The thrust bearings of a linear stage's drive screw need a carrier, 150 a year. Measure from the screw's axis and from the mounting face on the end block. The block has a 35.8 mm bore behind that face, a 66 mm recess in front of it and four M6 threads on a 45 mm circle from 45 degrees; the carrier must shift 0.4 mm any way before it is tightened. The bearing pair is 26 mm across and runs from 12 mm behind the face to 4 mm in front. A retainer lies flat on the carrier 6 mm in front of the face, over the M6 screws, on four M3 on a 43 mm circle from 20 degrees. Four M4 bolts on a 54 mm circle from 0 degrees hold the motor mount. A 26 mm rubber-like stop tube plugs into the inner end. Thrust is up to 2,300 N either way. It works indoors.

Bearing seat, spigot and flange share one axis, so I turn the piece from bar. Free-cutting steel machines quickly and holds a ground K6 seat. It is blackened against rust.

The 35 mm spigot has 0.4 mm of play all round in its bore, and 7 mm holes let the M6 screws follow. The flange is 62 mm across and 6 mm thick. The screw holes are counterbored 3.5 mm so that button heads lie below the retainer, leaving 2.5 mm of metal under each head.

Inward thrust lands on a 2 mm shoulder with a 22 mm bore. At 2,300 N its shear stress is 2,300 / (π x 26 x 2) = 14 MPa. A relief groove, 26.6 mm across and 1.1 mm wide, ends the ground seat so that the bearing ring lies flat on that shoulder.

On the other side a 3 mm deep seat takes the stop tube. Its mouth is 25.4 mm and it widens to 26.2 mm behind, so it bites into the tube and keeps it in.

The model, in CadQuery:

```python
"""Fixed bush. z = 0 is its inner end."""

import cadquery as cq

LEAD_IN = 0.5
COUNTERBORE = {3: 6, 4: 7.5, 5: 9.5, 6: 12}
NOTCH_X = 16.5
SHOULDER_X = 0.5
FLANGE_D, FLANGE_T = 62, 6
SPIGOT_D, BUSH_L, BUSH_PCD = 35, 23, 45
FLANGE_HOLE, FLANGE_SEAT = 7, 2.5
BEARING_D = 26
BEARING_STOP_D = 22
RELIEF_D, RELIEF_W = 26.6, 1.1  # at the bottom of the ground seat, so that the outer ring lies flat on its shoulder
SPACER_L = 4
FLANGE_X = NOTCH_X + FLANGE_T
BUSH_PROUD = BUSH_L - FLANGE_X  # the inner end stands this far out of the end block, which is 16.5 thick behind the mounting face
BEARING_X = SHOULDER_X + SPACER_L
BUFFER_SEAT = 3
BARB_D, BARB_L, BARB_ROOT_D = 25.4, 0.8, 26.2  # the seat widens behind its mouth, which bites into the stop tube
RETAINER_SCREW_R = 21.5
RETAINER_SCREW_ANGLE = 20
STANDOFF_R = 27

SPIGOT_R = SPIGOT_D / 2
BEARING_FLOOR = BEARING_X + BUSH_PROUD
RELIEF_TOP = BEARING_FLOOR + RELIEF_W
BARB = [(BARB_ROOT_D / 2, BUFFER_SEAT), (BARB_D / 2, BARB_L), (BARB_D / 2, LEAD_IN), (BARB_D / 2 + LEAD_IN, 0)]

c, flange = LEAD_IN, BUSH_L - FLANGE_T
bush = (
    cq.Workplane("XZ")
    .polyline([(SPIGOT_R - c, 0), (SPIGOT_R, c), (SPIGOT_R, flange), (FLANGE_D / 2, flange), (FLANGE_D / 2, BUSH_L - c),
               (FLANGE_D / 2 - c, BUSH_L), (BEARING_D / 2 + c, BUSH_L), (BEARING_D / 2, BUSH_L - c), (BEARING_D / 2, RELIEF_TOP),
               (RELIEF_D / 2, RELIEF_TOP), (RELIEF_D / 2, BEARING_FLOOR),
               (BEARING_STOP_D / 2, BEARING_FLOOR), (BEARING_STOP_D / 2, BUFFER_SEAT), *BARB])
    .close()
    .revolve(360, (0, 0, 0), (0, 1, 0))
)
bush = (
    bush.faces(">Z").workplane(origin=(0, 0, BUSH_L))
    .polarArray(BUSH_PCD / 2, 45, 360, 4)
    .cboreHole(FLANGE_HOLE, COUNTERBORE[6], FLANGE_T - FLANGE_SEAT, FLANGE_T)
    .polarArray(STANDOFF_R, 0, 360, 4)
    .hole(4, FLANGE_T)
    .polarArray(RETAINER_SCREW_R, RETAINER_SCREW_ANGLE, 360, 4)
    .hole(3, FLANGE_T)
)

result = bush
```
